This small distance piece keeps a roller centred between the two arms that carry its shaft. One goes at each end of the roller.

With the roller in the middle, there are 9.0 mm between its end face and the arm. A miniature ball bearing, 7 × 11 × 3 mm, lies flush in the roller's end. Its inner ring stands still on the shaft and has a face 8.3 mm across. Around that is a thin shield with an 8.4 mm hole, only 0.09 mm below the face, which turns with the roller at 680 rpm and must not be touched. The shaft measures 6.98 mm.

At assembly the roller is already between the arms. The piece is dropped in from above, and the shaft is then pushed through everything by hand. Side load is slight. It works under a cover in a clean-room machine, so nothing may rub. Please plan for 2,400 a year.

The sleeve stands still with the shaft and carries almost nothing, so aluminium 6061 is strong enough. It is turned, drilled and parted off from bar, then faced to length.

It is 8.8 mm long for a 9.0 mm gap. The 0.2 mm lets it drop in beside the roller and leaves the roller 0.4 mm of float in all; a sleeve of the full 9.0 mm would jam or load the bearings sideways.

What matters most is the end face. The outside is 9 mm, which gives a wall of 0.95 mm, but at that diameter a flat end would overlap the turning shield with only 0.09 mm between them. A 0.3 mm chamfer brings the face down to 8.4 mm, so it bears on the inner ring alone. Both ends have it, and the sleeve fits either way round.

The 7.1 mm bore has 0.12 mm of play on the shaft, enough for the shaft to find its way through.

CAD program (FreeCAD, mm):

```python
"""Roller sleeve. It keeps the roller between the arms that carry its shaft, and bears on the inner ring only."""

import FreeCAD as App
import Part
from FreeCAD import Vector

ROD_CHAMFER = 0.3
SEAM = 0.2
ROLLER_L = 108
SLEEVE_D, SLEEVE_BORE = 9, 7.1
ARM_X = 63
SLEEVE_L = ARM_X - ROLLER_L / 2 - SEAM

sleeve = Part.makeCylinder(SLEEVE_D / 2, SLEEVE_L)
rims = [e for e in sleeve.Edges if isinstance(e.Curve, Part.Circle)]
sleeve = sleeve.makeChamfer(ROD_CHAMFER, rims)
bore = Part.makeCylinder(SLEEVE_BORE / 2, SLEEVE_L + 2, Vector(0, 0, -1))
sleeve = sleeve.cut(bore)

result = sleeve
Part.show(result)
```
